Inside the first link of a robot arm, a pin on a fixed pulley must meet a rubber buffer at each end of the arm's travel. Design the piece that holds the two buffers. They are 15 mm across and 10 mm high, with an M4 stud 6 mm long.

The shoulder axis is the centre of a round room 104 mm across, with an 8 mm wall that may be notched if 3 mm of it remains. A lid closes the room and can hold things down at the wall. Below the lid, the pulley's top is at 20.5 mm, a 28 mm nut on the axis reaches up to 15.5 mm, and the 8 mm pin, on a 36 mm radius, up to 7.5 mm. The buffers' faces must stand 5 mm behind the axis. The drive can press with 24 N m. Yearly need: 60.

The pin pushes with 24 / 0.036 = 670 N, and it does so near the wall. A bar across the room, with its ends in two notches, takes that straight into the link without any screw. The lid keeps it down, and it lifts out for service.

It is milled from 6061 plate, 10 mm thick and 18 mm high, so it ends 2.5 mm above the pulley. Its front face is 15 mm behind the axis, which puts the faces of the 10 mm buffers at 5 mm and clears the nut by 1 mm. The M4 threads are 36 mm to each side, in line with the pin's path, and 9 mm below the lid, where pin and buffer overlap.

The length is 105 mm over round ends, which suit milled notches and leave 3.4 mm of wall. With the load 14 mm from a support, the bar bends to about 35 MPa at the threaded hole.

The model, in FreeCAD:

```python
"""Stop bar. Lies in two notches under the lid. The pin in the shoulder pulley meets its buffers.
The origin is on the shoulder axis, level with the bar's underside, 18 mm below the lid. z points up, and -x is behind the axis."""

import FreeCAD as App
import Part
from FreeCAD import Vector

REACH_PIN_R = 36
STOP_BAR_X, STOP_BAR_L, STOP_BAR_T, STOP_BAR_H = -20, 105, 10, 18  # its buffers stand 7 degrees past each end of the reach


def tapped(size, depth, places):
    return [Part.makeCylinder(size / 2, depth, place, Vector(-1, 0, 0)) for place in places]


def stop_bar_outline():
    half = (STOP_BAR_L - STOP_BAR_T) / 2
    left, right = STOP_BAR_X - STOP_BAR_T / 2, STOP_BAR_X + STOP_BAR_T / 2
    edges = [
        Part.LineSegment(Vector(right, -half, 0), Vector(right, half, 0)).toShape(),
        Part.Arc(Vector(right, half, 0), Vector(STOP_BAR_X, STOP_BAR_L / 2, 0), Vector(left, half, 0)).toShape(),
        Part.LineSegment(Vector(left, half, 0), Vector(left, -half, 0)).toShape(),
        Part.Arc(Vector(left, -half, 0), Vector(STOP_BAR_X, -STOP_BAR_L / 2, 0), Vector(right, -half, 0)).toShape(),
    ]
    return Part.Face(Part.Wire(edges))


STOP_BAR_HOLES = tapped(4, STOP_BAR_T, [Vector(STOP_BAR_X + STOP_BAR_T / 2, side * REACH_PIN_R, STOP_BAR_H / 2) for side in (-1, 1)])

bar = stop_bar_outline().extrude(Vector(0, 0, STOP_BAR_H))
bar = bar.cut(STOP_BAR_HOLES)

result = bar
Part.show(result)
```
